Two facing shells clamp a drone's leg to a level cross tube and take one of four payload bolts; this is one shell, and its mirror image bolts against it. Both tubes are 20 mm in diameter and their axes cross at 70°, measured from the leg's upward direction; from the crossing, the cross tube begins 18 mm inward, M3 bolts square to both axes pass through the leg at the crossing and through the cross tube at 34, and the payload's M6 bolt, parallel to them, lies 14.2 mm inward and 19.5 below. At full thrust the payload pulls down with 76 N on each pair of shells, a hard set-down pulls the cross tube with 120 N, mud and spray are constant, and 12,000 of this shell are needed a year.

A one-piece fitting would have to be threaded along the leg, and its bores would need draft and play. Split in the plane of both axes, each shell is an open half-bore that fits the tube exactly and pulls straight out of an injection mould.

Each shell stops 0.3 mm short of the middle plane. The bolts therefore close the pair on the tubes before the shells can meet. They also pass through the tubes, so grip alone doesn't have to hold 120 N.

Glass-filled nylon suits the wet and the load. The walls are about 2.5 mm. The shell holds 44 mm of the leg and 29 mm of the cross tube, enough length to keep the corner stiff.

The payload's lug is the gusset between the two arms of the shell, 4 mm thick, with a 6.6 mm hole for the M6 bolt. It braces the corner and takes the load in one feature: half of 76 N on 6 × 4 mm is only 1.6 MPa.

CAD program (CadQuery, mm):

```python
"""Leg clamp right. The tubes' axes cross at the origin; x runs up the leg, y inward and down, square to it, and this shell lies below z = 0."""

import math
import cadquery as cq

DRAFT = 1
M3_CLEAR = 3.4
CLAMP_GAP = 0.3
LEG_D = 20
SPLAY = 20
FITTING_D = 25
TEE_HALF, TEE_L, TEE_SEAT, TEE_BOLT = 22, 44, 15, 31
TEE_LEAD_IN = 0.3
PAYLOAD_EYE, PAYLOAD_HOLE, PAYLOAD_LUG_T = (-13.5, 20), 6.6, 4  # for an M6 bolt at each leg


def sin(a):
    return math.sin(math.radians(a))


def cos(a):
    return math.cos(math.radians(a))


def tan(a):
    return math.tan(math.radians(a))


def turned(point, angle):
    return (point[0] * cos(angle) - point[1] * sin(angle), point[0] * sin(angle) + point[1] * cos(angle))


CROSS_SEAT = TEE_SEAT + 3

TEE_FLAT = FITTING_D / 2 + 0.2  # the lands under a cross bolt's head and nut


def tee_bores(angle, seat):
    """Both halves of the sleeve's bore, the branch's socket and the opening behind its seat."""
    r, mouth = LEG_D / 2, TEE_L + seat - TEE_SEAT
    sleeve = (
        cq.Workplane("XY")
        .polyline([
            (-TEE_HALF, 0),
            (TEE_HALF, 0),
            (TEE_HALF, r + TEE_LEAD_IN),
            (TEE_HALF - TEE_LEAD_IN, r),
            (TEE_LEAD_IN - TEE_HALF, r),
            (-TEE_HALF, r + TEE_LEAD_IN),
        ])
        .close()
        .revolve(360, (0, 0), (1, 0))
    )
    opening = (LEG_D - 3) / 2
    branch = (
        cq.Workplane("XY")
        .polyline([
            (0, 0),
            (mouth, 0),
            (mouth, r + TEE_LEAD_IN),
            (mouth - TEE_LEAD_IN, r),
            (seat, r),
            (seat, opening),
            (0, opening - seat * tan(DRAFT)),
        ])
        .close()
        .revolve(360, (0, 0), (1, 0))
        .rotate((0, 0, 0), (0, 0, 1), angle)
    )
    return sleeve.union(branch)


def tee(angle, seat):
    """A sleeve along x with a socket that leaves it at an angle; a cross bolt through each."""
    extra = seat - TEE_SEAT
    bolts = [(0, 0), turned((TEE_BOLT + extra, 0), angle)]
    sleeve = cq.Workplane("YZ").circle(FITTING_D / 2).extrude(TEE_HALF, both=True).edges("%CIRCLE").chamfer(1)
    branch = (
        cq.Workplane("YZ")
        .circle(FITTING_D / 2 - 0.2)
        .extrude(TEE_L + extra)
        .faces(">X")
        .edges()
        .chamfer(1)
        .rotate((0, 0, 0), (0, 0, 1), angle)
    )
    fitting = sleeve.union(branch)
    for x, y in bolts:
        height = TEE_FLAT - 10
        boss = cq.Solid.makeCone(4 + height * tan(5), 4, height, cq.Vector(x, y, 10), cq.Vector(0, 0, 1))
        fitting = fitting.union(cq.Workplane(obj=boss))
    holes = cq.Workplane("XY").pushPoints(bolts).circle(M3_CLEAR / 2).extrude(20, both=True)
    return fitting.cut(tee_bores(angle, seat)).cut(holes)


def make_leg_clamp_left():
    """The gusset under its branch is the lug that the payload is bolted to."""
    x, y = PAYLOAD_EYE
    gusset = (
        cq.Workplane("XY")
        .polyline([
            (0, 0),
            turned((TEE_L - 2, FITTING_D / 2 - 2), 90 - SPLAY),
            (x - 3, y + 7.5),
            (x - 7, y + 3),
            (x - 7, 0),
        ])
        .close()
        .extrude(CLAMP_GAP + PAYLOAD_LUG_T, taper=2)
    )
    eye = cq.Solid.makeCone(
        PAYLOAD_HOLE / 2, PAYLOAD_HOLE / 2 + 10 * tan(DRAFT), 10, cq.Vector(x, y, 0), cq.Vector(0, 0, 1)
    )
    above = cq.Workplane("XY", origin=(0, 0, CLAMP_GAP)).rect(200, 200).extrude(30)
    return (
        tee(90 - SPLAY, CROSS_SEAT)
        .union(gusset)
        .cut(tee_bores(90 - SPLAY, CROSS_SEAT))
        .cut(cq.Workplane(obj=eye))
        .intersect(above)
    )


result = make_leg_clamp_left().mirror("XY")
```
